Sauce from a burst hose can spread over the deck of our dosing machine, and the deck has an opening right above the customer's bowl. Design the barrier around that opening, as two equal pieces.

The opening is 110 × 156 mm with corners of 2.7 mm radius, in 1.5 mm sheet of stainless 304. Measure from its centre and from the deck's underside. Drains keep the puddle to about 5 mm above the deck. Hoses and their ties come down through the opening and reach x ±52, so the barrier must stay outside that. Nothing may hang below the deck, where a flat plate lies against it. The joint to the deck must be watertight and stand up to hot water and vinegar. There is no load beyond a knock in assembly. We need 1,000 pieces a year.

Each half is a U of 1.2 mm 304, cut by laser and bent twice. A strip 155.6 mm long closes one side of the opening, and its two 54.8 mm legs meet those of the other half on the centre line. That leaves two short butt welds, away from the corners.

The inside bend radius of 1.5 mm gives 2.7 mm outside, the same as the opening's corners, so the weld to the deck has no wide gap to fill there. If the pair were exactly as large as the opening, a strip bent 0.2 mm too long wouldn't go in. So the pair is 109.6 × 155.6 mm. That leaves 0.2 mm all round and under 0.3 mm at the corners, which the weld fills. The strip's inner face is at x 53.6, clear of the ties at 52.

It is 14 mm high and flush with the deck's underside, so 12.5 mm stands above the deck: more than twice the puddle's depth. Stainless of the deck's own kind can be welded tight all round, and there is no seal to age.

The part in build123d (millimetres):

```python
"""Bund half. Two of them, welded tight into the deck's window, keep a leak from the bowl."""

from math import cos, radians, sin
from build123d import *

SKIN = 1.2
BEND_R = 1.5
SKIN_BEND = SKIN + BEND_R
BUND_H, BUND_PLAY = 14, 0.2  # the play is all round, and the weld fills it
DECK_WINDOW = (110, 156)


def block(xs, ys, zs, mode=Mode.ADD):
    """A box between two values on each axis."""
    with Locations((min(xs), min(ys), min(zs))):
        Box(max(xs) - min(xs), max(ys) - min(ys), max(zs) - min(zs), align=Align.MIN, mode=mode)


def flange(start, end, out, up, t, height, angle=90, r=None):
    """Bends a flange up from the edge start-end of a sheet's outer face; the sheet runs toward out, and height is measured outside."""
    r = r or max(BEND_R, t)
    start, end, a = Vector(start), Vector(end), radians(angle)
    along, across = Vector(cos(a), sin(a)) * (height - r - t), Vector(sin(a), -cos(a))
    outer, inner = Vector(0, r + t) + across * (r + t), Vector(0, r + t) + across * r
    with BuildSketch(Plane(start, out, Vector(out).cross(Vector(up)))) as section:
        with BuildLine():
            CenterArc((0, r + t), r + t, -90, angle)
            Polyline(outer, outer + along, inner + along, inner)
            CenterArc((0, r + t), r, -90, angle)
            Line((0, t), (0, 0))
        make_face()
    extrude(section.sketch, (end - start).length, (end - start).normalized())


x, y = DECK_WINDOW[0] / 2 - BUND_PLAY, DECK_WINDOW[1] / 2 - BUND_PLAY - SKIN_BEND
with BuildPart() as half:
    block((x - SKIN, x), (-y, y), (0, BUND_H))
    for s in (1, -1):
        flange((x, s * y, 0), (x, s * y, BUND_H), (0, s, 0), (-1, 0, 0), SKIN, x)

result = half.part
```
